The battery and power boards of a riderless bicycle live in its frame triangle, between two removable side panels whose inner faces are 86 mm apart. This piece is the floor along the 40 mm down tube and carries the panels' lower edges. Distances run up the tube from the bottom bracket's axis. M5 rivet nuts in the welded tube, 1 mm proud, lie at 115 and 371 mm; their places along it can be 2 mm out. They also hold the 2.6 kg battery, whose case is 72 mm wide and reaches from 128 to 358 mm. Neighbouring walls meet the floor at 37 and 504 mm, and their edges rise steeply from there. Cables of 6 and 3 mm must pass to a controller under the tube through a grommet for a 16 mm hole. Ten a year; rain gets on everything outside.

Floor and panel supports can be one piece: a channel of 1.5 mm 5052-H32, laser cut and bent twice. Its flanges are 20 mm high and 86 mm apart outside, so the panels lie flat on them. Each has three 5.4 mm holes for M4 clinch nuts, as 1.5 mm of sheet is too thin to tap for screws that are often undone. The nuts still clear the battery by 3.5 mm a side.

The web runs from 38 to 502 mm and nearly closes the corners. The flanges stop earlier, at 48 and 490 mm, to miss those of the neighbours, with 2 mm reliefs where the bends end. Against rain, the upper corner and its reliefs must be closed with sealant at assembly; the lower corner is the lowest point of the bay and stays open to drain it.

The battery's screws pass through slots of 9.5 x 5.5 mm, which give 2 mm each way along the welded tube. The battery's feet then clamp the web, so it needs no screws of its own. The grommet's hole is at 100 mm, below the battery's case, and 29 mm off centre, where cables drop past the tube.

The model, in build123d:

```python
"""Lower wall."""

from build123d import *

CLEAR = {3: 3.4, 4: 4.5, 5: 5.5, 6: 6.6, 8: 9.0}
CLINCH = {4: (7.9, 5.4), 5: (8.7, 6.4)}  # body, hole
BATTERY_BOSSES = (115, 371)
BAY_W = 86
WALL_T = 1.5
WALL_H = 20
WALL_NUT_Z = 12.5
LOWER_WALL = (48, 490)
LOWER_WEB = (38, 502)
WEB_W, NECK_W, BEND_RELIEF = BAY_W - 0.4, BAY_W - 4 * WALL_T - 1, 2
FRAME_SLOT = CLEAR[5] + 4
LOWER_NUTS = (90, 280, 470)
GROMMET_HOLE = 16
GROMMET_Y = 29


def facing(origin, z_dir, x_dir=None):
    return Plane(origin=origin, z_dir=z_dir, x_dir=x_dir).location


LOWER_GROMMETS = [(100, GROMMET_Y)]


def flange_places(width, spots):
    """On the outer faces of both flanges of a channel, facing out; spots are (along, up)."""
    return [facing((x, s * width / 2, z), (0, s, 0)) for s in (-1, 1) for x, z in spots]


UP = (Align.CENTER, Align.CENTER, Align.MIN)
HANGING = (Align.CENTER, Align.CENTER, Align.MAX)


def outline(corners, plane=Plane.XY):
    """A flat outline; a third number at a corner is its radius."""
    with BuildSketch(plane) as sketch:
        with BuildLine():
            Polyline([c[:2] for c in corners], close=True)
        make_face()
        for x, y, *radius in corners:
            if radius:
                fillet(sketch.vertices().sort_by_distance((x, y, 0))[0], radius[0])
    return sketch.sketch


def bored(d, depth):
    """A plain hole down from each current location."""
    Cylinder(d / 2, depth, align=HANGING, mode=Mode.SUBTRACT)


def channel_section(width, height, t, plane):
    """A bent U with inside radii of one thickness."""
    w = width / 2
    return outline([(-w, height), (-w, 0, 2 * t), (w, 0, 2 * t), (w, height), (w - t, height), (w - t, t, t), (t - w, t, t), (t - w, height)], plane)


def pierce(holes, t):
    for x, y, d in holes:
        with Locations((x, y, t)):
            bored(d, t)


def tongues(span, web):
    """Past the bend reliefs a web reaches from panel to panel."""
    return [(web[0], span[0] - BEND_RELIEF), (span[1] + BEND_RELIEF, web[1])]


span = LOWER_WALL
web = LOWER_WEB
nuts = LOWER_NUTS
bosses = BATTERY_BOSSES
cable_ways = LOWER_GROMMETS
hole = GROMMET_HOLE

with BuildPart() as channel:
    extrude(channel_section(BAY_W, WALL_H, WALL_T, Plane.YZ.offset(span[0])), span[1] - span[0], dir=(1, 0, 0))
    with Locations((sum(web) / 2, 0)):
        Box(web[1] - web[0], NECK_W, WALL_T, align=UP)
    for start, end in tongues(span, web):
        with Locations(((start + end) / 2, 0)):
            Box(end - start, WEB_W, WALL_T, align=UP)
    with Locations(flange_places(BAY_W, [(x, WALL_NUT_Z) for x in nuts])):
        bored(CLINCH[4][1], WALL_T)
    pierce([(x, y, hole) for x, y in cable_ways], WALL_T)
    for x in bosses:
        with BuildSketch() as slot:
            with Locations((x, 0)):
                SlotOverall(FRAME_SLOT, CLEAR[5])
        extrude(slot.sketch, WALL_T, mode=Mode.SUBTRACT)

result = channel.part
```
